The shoulder of our robot arm needs an upright that holds the reducer, 10 a year.

Take the shoulder axis as datum. The upright is welded to a sole 232 mm wide, whose top is 172 below the axis. A 10 mm stiffening rim, inner radius 96 with straight legs down to the sole, is welded to its front. From the front comes the reducer: flange Ø189, pilot Ø160, sixteen M8 screws on Ø175 that are driven from the motor's side.

The swinging arm's face lies 30 mm behind the flange's bearing face. A stop dog stands 10 mm proud of the arm and sweeps across the upright's back; keep 3 mm clear of it. Its two stops, 10 mm thick, are welded to the same back and to the sole at the ends of that sweep, 55 to 104 mm either side of the axis. Balance springs pull with about 0.4 kN on an M8 shoulder screw 170 above the axis. A Ø7 gauge pin passes at 136 above.

Torque peaks at 1,960 N m, and at 5.4 kN m on the stops.

The space behind the reducer sets the thickness. Of the 30 mm between flange and arm, the dog takes 10 and its clearance 3, so 17 mm remain. I use a 20 mm plate, faced to 18, with a seat Ø190 milled 1 mm deep.

The sixteen M8 threads go through those 17 mm, about twice the screw's diameter, and need no nuts in the dog's path.

Upright and spring lug are one laser-cut S235 plate. A lug welded on would leave a seam in the back, where only 3 mm are free. The lug is 60 mm wide and ends in an ear of 15 mm radius. At the ear's root the springs' 0.4 kN on a 22 mm lever gives about 3 MPa.

Below, the plate follows the rim's outside at 106 mm radius. The back is faced first. After welding, the bracket lies with that face on blocks while seat and Ø160.06 bore are milled, so they come out parallel and square to it.

CAD program (CadQuery, mm):

```python
"""Bracket upright. One plate with the springs' lug, so that the faced back, over which the dog runs, has no seam.

Drawn lying on its back: z is the shoulder axis, with the back at z = 0 and the front at z = 18; y points up.
"""

import cadquery as cq

SHOULDER_Z = 682  # shoulder axis above the floor
MASTER_D = 7
LEAD_IN = 0.5
PLAY, WIDE_PLAY = 0.04, 0.1  # taken off a spigot; the wide ones sit in milled bores
MILLED = WIDE_PLAY - PLAY  # added to a milled bore whose spigot is a bought part's
SHOULDER_RV = dict(front_d=160, pcd=175, m=8)
CASE_N = 16  # screws round each case
TABLE_Z = 498
SOLE_T = 12
ARCH_R = 96
ARCH_T = 18
ARCH_SEAT_D = 190
ARCH_SEAT = 1
ARCH_BORE = SHOULDER_RV["front_d"] + MILLED
ARCH_DROP = SHOULDER_Z - TABLE_Z - SOLE_T
RIM_T = 10
LUG_W, LUG_H, EAR_R, LUG_EYE, LUG_MASTER = 60, 148, 15, 170, 136


def turned(*points):
    """The solid that an outline of (radius, z) points sweeps about z."""
    return cq.Workplane("XZ").polyline(points).close().revolve(360, (0, 0), (0, 1))


def seat(d, depth):
    """A bore with a lead-in."""
    return turned((0, 0), (d / 2 + LEAD_IN, 0), (d / 2, -LEAD_IN), (d / 2, -depth), (0, -depth))


def arch(r):
    return (
        cq.Workplane("XY")
        .moveTo(-r, 0)
        .threePointArc((0, r), (r, 0))
        .lineTo(r, -ARCH_DROP)
        .lineTo(-r, -ARCH_DROP)
        .close()
        .extrude(ARCH_T)
    )


ear = (
    cq.Workplane("XY")
    .moveTo(-EAR_R, 0)
    .lineTo(EAR_R, 0)
    .lineTo(EAR_R, LUG_EYE)
    .threePointArc((0, LUG_EYE + EAR_R), (-EAR_R, LUG_EYE))
    .close()
    .extrude(ARCH_T)
)

upright = (
    cq.Workplane("XY")
    .rect(LUG_W, LUG_H, centered=(True, False))
    .extrude(ARCH_T)
    .edges("|Z and >Y")
    .fillet(4)
    .union(ear)
    .edges(cq.selectors.BoxSelector((-EAR_R - 1, LUG_H - 1, -1), (EAR_R + 1, LUG_H + 1, ARCH_T + 1), boundingbox=True))
    .fillet(4)
    .union(arch(ARCH_R + RIM_T))
)

# the reducer's seat
upright = upright.cut(
    cq.Workplane("XY", origin=(0, 0, ARCH_T - ARCH_SEAT)).circle(ARCH_SEAT_D / 2).extrude(ARCH_SEAT)
).cut(seat(ARCH_BORE, ARCH_T).translate((0, 0, ARCH_T - ARCH_SEAT)))

upright = (
    upright.faces(">Z")
    .workplane(origin=(0, 0, ARCH_T))
    .polarArray(SHOULDER_RV["pcd"] / 2, 180 / CASE_N, 360, CASE_N)
    .hole(SHOULDER_RV["m"])
    .pushPoints([(0, LUG_EYE)])
    .hole(8)
    .pushPoints([(0, LUG_MASTER)])
    .hole(MASTER_D)
)

result = upright
```
